This panel carries the instruments on a talking show figure's chest. Positions are (x, z) in mm: x from the centre line to the figure's left, z from the table under it.

It holds a 64 mm square loudspeaker at (-50.5, 278), screw holes on 52; a text display, 61.2 × 29.2, at (57, 241.5), holes 69 apart; 8 mm lamps at x 0, z 249 to 299 every 12.5, and a 10 mm lamp at (55, 283), on a board fixed at (0, 237), (32, 283) and (72, 283); 12 mm switch places at x -82, -65.5 and -49, z 226; a voltmeter in a 39.4 × 21.4 cut-out at (72, 189); and a player, its case 146.1 × 41.3, at (-25, 187.5), whose 148 × 43 bezel bears on the panel's front, with M3 side holes 47.4 behind the bezel's back, 10 and 21.8 above the case's bottom. The trunk wall behind is open over x ±104.5, z 165 to 305, with 3.4 mm holes at (±47, 159) and, in 16 mm lugs at the opening's upper corners, at (±100, 303), reached only from inside. Three a year, indoors.

Many openings, posts and rails at three a year call for one powder-printed PA12 piece, sanded and painted.

It is an open-backed box, 216 × 167 × 26 mm with 2.5 mm walls. Four solid posts run from its front to the trunk wall and take tapping screws from inside, so no fixing shows.

The player is the heaviest load, so two rails reach back past its side holes and hold it with M3 screws. Its opening is 0.3 mm wider a side. The outer rail ends 3.6 mm inside the trunk opening, which leaves room for the screw heads.

The speaker lies on a raised plate with a 56 mm hole. A 2 mm deep chamber in front of it feeds all five grille slots, which spread wider than the hole, and its rim shuts the speaker's front off from its back. Text display and lamp board sit on bosses with pilot holes for 2.2 mm screws.

The model, in CadQuery:

```python
"""Chest panel."""

import cadquery as cq

WALL = 2.5
EDGE_R = 1.5
PLAY = 0.3  # a side round the player, on the diameter at lamps and switches
M3_CLEAR = 3.4
PILOT, SMALL_PILOT = 2.3, 1.7  # for 2.9 and 2.2 tapping screws
SIDES = (1, -1)  # left, right
TORSO_D = 160
CHEST_W, CHEST_Z, CHEST_D = 216, (152, 319), 26
CHEST_Y = -TORSO_D / 2 - CHEST_D
CHEST_SCREWS = [(s * x, z) for x, z in ((47, 159), (100, 303)) for s in SIDES]  # a driver reaches them from inside the trunk
GRILLE = [(-85 + 17.25 * k, 273) for k in range(5)]
GRILLE_SLOT, SOUND_SLOT, SOUND_SLOT_AT = (2.5, 52), (9, 3), (-26, 243)
LAMPS = [(0, 299 - 12.5 * k) for k in range(5)]
LAMP_D, LAMP_RIM_D, BEACON_D, BEACON_AT, BEZEL_D = 8, 11, 10, (55, 283), 15
TEXT_AT, TEXT_WINDOW, TEXT_PITCH = (57, 241.5), (62, 30), 69
SWITCH_AT = (-82, 226)
SWITCH_D = 12
SPARE_SWITCHES = [(SWITCH_AT[0] + 16.5 * k, SWITCH_AT[1]) for k in (1, 2)]  # blanked
BAY_AT = (-25, 187.5)
BAY_BODY = (146.1, 41.3)
BAY_OPENING = (BAY_BODY[0] + 2 * PLAY, BAY_BODY[1] + 2 * PLAY)
BAY_HOLES = [(up - BAY_BODY[1] / 2, -47.4) for up in (10, 21.8)]  # the front pair of SFF-8551 side holes, which a short unit takes
BAY_SCREWS = [(CHEST_Y - back, BAY_AT[1] + up) for up, back in BAY_HOLES]
METER_AT, METER_FRONT = (72, 189), (42, 24)
SPEAKER_AT = (-50.5, 278)
SPEAKER_PITCH = 52
SPEAKER_POST = 4
BAFFLE, BAFFLE_Z, BAFFLE_WALL, BAFFLE_HOLE = (78, 72), 275, 2, 56  # shuts the speaker's front off from its back
LAMP_BOARD_SCREWS, LAMP_BOARD_POST = [(0, 237), (32, 283), (72, 283)], 4


def bosses(spots, d, start, end):
    """Rounds along y, from start to end."""
    return cq.Workplane("XZ", origin=(0, end, 0)).pushPoints(spots).circle(d / 2).extrude(end - start)


def panel(w, h, r, spots, start, end):
    """Rectangles with round corners, along y from start to end."""
    plates = cq.Workplane("XZ", origin=(0, end, 0)).pushPoints(spots).rect(w, h).extrude(end - start)
    return plates.edges("|Y").fillet(r) if r else plates


def pair(at, pitch):
    return [(at[0] - pitch / 2, at[1]), (at[0] + pitch / 2, at[1])]


SPEAKER_SCREWS = [(SPEAKER_AT[0] + x * SPEAKER_PITCH / 2, SPEAKER_AT[1] + z * SPEAKER_PITCH / 2) for x in SIDES for z in SIDES]

back, inner = -TORSO_D / 2, CHEST_Y + WALL
height, middle = CHEST_Z[1] - CHEST_Z[0], (0, sum(CHEST_Z) / 2)

chest = (
    panel(CHEST_W, height, 0, [middle], CHEST_Y, back)
    .edges("|Y or <Y")
    .fillet(EDGE_R)
    .cut(panel(CHEST_W - 2 * WALL, height - 2 * WALL, 0, [middle], inner, back))
    .union(panel(11, 10, 2, CHEST_SCREWS, inner, back))
    .cut(bosses(CHEST_SCREWS, PILOT, back - 10, back))
)

baffle_at = [(SPEAKER_AT[0], BAFFLE_Z)]
chest = (
    chest.union(panel(*BAFFLE, 3, baffle_at, inner, inner + SPEAKER_POST))
    .cut(panel(BAFFLE[0] - 2 * BAFFLE_WALL, BAFFLE[1] - 2 * BAFFLE_WALL, 1, baffle_at, inner, inner + SPEAKER_POST - BAFFLE_WALL))
    .cut(bosses([SPEAKER_AT], BAFFLE_HOLE, inner, inner + SPEAKER_POST))
)

for spots, post, d in ((SPEAKER_SCREWS, SPEAKER_POST, 7), (pair(TEXT_AT, TEXT_PITCH), 5, 6), (LAMP_BOARD_SCREWS, LAMP_BOARD_POST, 6)):
    chest = chest.union(bosses(spots, d, inner, inner + post))
    chest = chest.cut(bosses(spots, SMALL_PILOT, inner + post - 5.5, inner + post))

# rails of the bay
chest = chest.union(panel(WALL, 32, 0, pair(BAY_AT, BAY_OPENING[0] + WALL), inner, BAY_SCREWS[0][0] + 7))
chest = chest.cut(cq.Workplane("YZ").pushPoints(BAY_SCREWS).circle(M3_CLEAR / 2).extrude(CHEST_W, both=True))

chest = (
    chest.union(bosses([BEACON_AT], BEZEL_D, CHEST_Y - 1.5, CHEST_Y))
    .cut(bosses([BEACON_AT], BEACON_D + PLAY, CHEST_Y - 2, inner))
    .union(bosses(LAMPS, LAMP_RIM_D, CHEST_Y - 1, CHEST_Y))
    .cut(bosses(LAMPS, LAMP_D + PLAY, CHEST_Y - 1, inner))
    .cut(bosses([SWITCH_AT, *SPARE_SWITCHES], SWITCH_D + PLAY, CHEST_Y, inner))
)

for size, r, spots in (
    (GRILLE_SLOT, 1.2, GRILLE),
    (SOUND_SLOT, 1.4, [SOUND_SLOT_AT]),
    (TEXT_WINDOW, 0, [TEXT_AT]),
    (BAY_OPENING, 0, [BAY_AT]),
    ((METER_FRONT[0] - 2.6, METER_FRONT[1] - 2.6), 0, [METER_AT]),
):
    chest = chest.cut(panel(*size, r, spots, CHEST_Y, inner))

result = chest
```
